- Sets the height of a wing's wheel under the upper bearing of its shaft, in a 13 g flapping robot.
- Datum: the bearing's lower face, with distances downward.
- Shaft: 0.98 mm carbon rod. The part is slid on over its top end.
- Bearing: the inner ring is 1.6 mm outside and turns with the shaft. The outer ring, 2.4 mm inside, stands still and must not be touched.
- The frame surrounds the shaft with a 2.5 mm hole down to 1 mm.
- The wheel's flat hub, 3.6 mm across, belongs at 1.5 mm. Its bore is countersunk to 1.6 mm at this face.
- Load: 0.07 N of lift, upward.
- Made 10 times a year; each milligram counts.

The load is tiny: 0.07 N on the 1.2 mm² of inner ring is 0.06 MPa. Weight and easy turning therefore choose the material, and nylon rod suits both.

The length of 1.5 mm sets the wheel's height directly, since the wheel is lifted against this ring when it is fixed. It also keeps the hub 0.5 mm below the frame.

An outside diameter of 2 mm covers the whole inner ring, bears on the hub 0.2 mm beyond the countersink all round, stays 0.2 mm clear of the standing outer ring and runs with 0.25 mm of air in the frame's hole.

The bore is 1.0 mm, a sliding fit on the shaft. A 0.1 mm chamfer on its lower edge leads it over the shaft's end. Held between ring and hub, it needs no fastening.

The model, in build123d:

```python
"""Collar. z = 0 is its lower end, on the wheel's hub; the bearing's lower face is at z = 1.5."""

from build123d import *

LEAD_IN = 0.1
BEARING_BORE = 1
COLLAR_D, COLLAR_L = 2, 1.5             # spaces the gear from the upper inner ring
LOW = (Align.CENTER, Align.CENTER, Align.MIN)


def ring(outer, bore, length):
    with BuildPart() as part:
        Cylinder(outer / 2, length, align=LOW)
        if bore:
            Hole(bore / 2)
    return part.part


with BuildPart() as collar:
    add(ring(COLLAR_D, BEARING_BORE, COLLAR_L))
    chamfer(collar.faces().sort_by(Axis.Z)[0].inner_wires()[0].edges(), LEAD_IN)

result = collar.part
```
